Design the wheel that drives a 100 mm wide abrasive belt from a motor shaft. All distances are from the shaft's shoulder, which is level with the motor's flange face.

The shaft is 28 mm in diameter and 60 mm long, with an 8 mm key whose top is 17 mm from the axis and an M10 thread in its end. A 12 mm plate lies against the flange, with a 110 mm hole round the shaft. The motor's spigot stands 3.5 mm into this hole and has an 80 mm bore. Four M8 cap screws on a 130 mm circle hold the motor; their heads end 20 mm from the shoulder, and a key should reach them with the wheel on. The belt's middle runs at 81 mm.

The motor gives 10 Nm at 2,880 rpm. Belt speed must lie between 24 and 30 m/s, and belt tension is 250 N. The wheel must help to centre the belt and run smoothly. We build 300 a year.

At 2,880 rpm, 24 to 30 m/s allows 159 to 199 mm. I take 180 mm, which gives 27.1 m/s. The face is 102 mm wide, with a 30 mm flat land and 1.5° of crown on each side to centre the belt.

Turned from solid, most of the bar would become chips, so it is sand cast in A356 aluminium. Every face is then machined, because uneven cast walls would shake at this speed. A 7 mm hole in the web offsets the steel key.

The hub reaches back through the plate to the shaft's shoulder. It is 62 mm long on a 60 mm shaft, so an end washer clamps the hub and not the shaft. A 12 mm web joins it to a rim about 10 mm thick, with 4 mm fillets. Four 20 mm holes on the 130 mm circle let a key through to the motor's screws.

CAD program (FreeCAD, mm):

```python
"""Drive wheel.

z = 0 is its outer face, 132 mm from the shaft's shoulder, and z runs towards the motor.
BELT_X and WHEEL_X are measured from the plate's belt side, 12 mm from the shoulder.
"""

from math import radians, tan

import FreeCAD as App
import Part
from FreeCAD import Vector

PLATE = 12
BELT_X = 69
FACE_W, CROWN_LAND, CROWN_ANGLE = 102, 30, 1.5
CROWN = (FACE_W - CROWN_LAND) / 2 * tan(radians(CROWN_ANGLE))
WHEEL_X = BELT_X - FACE_W / 2
DRIVE_D = 180
HUB_D, HUB_L, HUB_END = 56, 62, WHEEL_X + FACE_W + PLATE
RIM_ID, WEB, WEB_Z, WEB_R, HUB_ROOT = 160, 12, HUB_END - HUB_L, 4, 64
ACCESS_D = 20
BALANCE_D = 7
SHAFT_D = 28
KEY_W = 8
KEYWAY_TOP = 17.3
BOLT_CIRCLE = 130

ORIGIN, AXIS = Vector(0, 0, 0), Vector(0, 0, 1)


def tread(diameter, crown):
    """A wheel's running face, with its edges broken."""
    edge, side = diameter / 2 - crown, (FACE_W - CROWN_LAND) / 2
    land = [(diameter / 2, side), (diameter / 2, FACE_W - side)] if crown else []
    return [(edge - 1, 0), (edge, 1), *land, (edge, FACE_W - 1), (edge - 1, FACE_W)]


rim, root, top = RIM_ID / 2, HUB_ROOT / 2, WEB_Z + WEB
profile = [
    *tread(DRIVE_D, CROWN), (rim + 1, FACE_W), (rim, FACE_W - 1), (rim, top), (root, top), (root, FACE_W),
    (HUB_D / 2, FACE_W), (HUB_D / 2, HUB_END - 1), (HUB_D / 2 - 1, HUB_END), (SHAFT_D / 2 + 1, HUB_END),
    (SHAFT_D / 2, HUB_END - 1), (SHAFT_D / 2, WEB_Z), (rim - WEB_R, WEB_Z), (rim, WEB_Z - WEB_R), (rim, 1), (rim + 1, 0),
]

# machined all over, so that it runs in balance
outline = Part.makePolygon([Vector(r, 0, z) for r, z in profile + profile[:1]])
wheel = Part.Face(outline).revolve(ORIGIN, AXIS, 360)
corners = [e for e in wheel.Edges if isinstance(e.Curve, Part.Circle) and abs(e.Curve.Center.z - top) < 1e-6]
wheel = wheel.makeFillet(WEB_R, corners)

on_circle = Vector(BOLT_CIRCLE / 2, 0, 0)
access = Part.makeCylinder(ACCESS_D / 2, HUB_END, on_circle)  # for a key to the motor's screws, or a puller
holes = [access.rotated(ORIGIN, AXIS, angle) for angle in (45, 135, 225, 315)]
holes.append(Part.makeCylinder(BALANCE_D / 2, HUB_END, on_circle))  # balances the steel key
keyway = Part.makeBox(KEYWAY_TOP, KEY_W, HUB_L, Vector(0, -KEY_W / 2, WEB_Z))  # DIN 6885

result = wheel.cut([*holes, keyway])
Part.show(result)
```
